Front and rear steering of the rover are joined by a shaft under the floor. It has a lever near each end, and both levers must turn together.

Measure along the shaft from the front lever's middle. The rear lever's middle is 1,523.7 mm back. Each lever is 12 mm thick, slides over the shaft's end and is held by a hardened 6 mm dowel pressed across both. Three plastic bushes of 30 mm bore carry the shaft, in hangers at 12.5, 587 and 1,511.7 mm. It must be possible to push the shaft in from the back through all three.

The torque is 88 N m either way, and the rear lever should lag by no more than 3°. The shaft hangs in the open, among stones and slurry. We need 100 a year, as light as is sensible.

Twist, not strength, governs a shaft this long. A precision steel tube of 30 x 3 mm turns by 88 x 1.524 / (80 GPa x 46,950 mm⁴) = 2.0° and bears only 28 MPa in shear. An aluminium tube of that size would twist three times as much and miss the 3°.

One outside diameter from end to end lets the tube slide through all three bushes. It is sawn to 1,547.7 mm, 12 mm beyond each dowel, so the holes keep metal around them.

The dowel holes are reamed 0.03 mm under size, for a press fit. Each dowel pushes on the walls with 88 / 0.027 = 3.3 kN, or 181 MPa on 3 x 6 mm. 42CrMo4, quenched and tempered to 750 MPa, bears that with plenty in hand. A thin hard chrome coat resists grit and rust in the bushes.

The model, in CadQuery:

```python
"""Transfer shaft. The origin is its middle and z runs forward along it, so the front lever's middle is at z = 761.85."""

import cadquery as cq

WHEELBASE = 1540
TRAIL = 65
BEAM_X = {"front": WHEELBASE / 2 + TRAIL, "rear": -WHEELBASE / 2 + TRAIL}
LEVER = 12
DISC_FACE, TOP_LEVER_FACE = -82, 65.7
SHAFT_D = 30
SHAFT_WALL = 3
SHAFT_DOWEL = (6, 45)
DOWEL_GRIP = 0.03
SHAFT_ENDS = (BEAM_X["rear"] - TOP_LEVER_FACE - LEVER, BEAM_X["front"] + DISC_FACE)
SHAFT_L = SHAFT_ENDS[1] - SHAFT_ENDS[0] + LEVER
SHAFT_PIN = SHAFT_L / 2 - LEVER

pin_holes = (
    cq.Workplane("YZ")
    .pushPoints([(0, end * SHAFT_PIN) for end in (-1, 1)])
    .circle((SHAFT_DOWEL[0] - DOWEL_GRIP) / 2)
    .extrude(SHAFT_D, both=True)
)

shaft = (
    cq.Workplane("XY", origin=(0, 0, -SHAFT_L / 2))
    .circle(SHAFT_D / 2)
    .circle(SHAFT_D / 2 - SHAFT_WALL)
    .extrude(SHAFT_L)
    .cut(pin_holes)
)

result = shaft
```
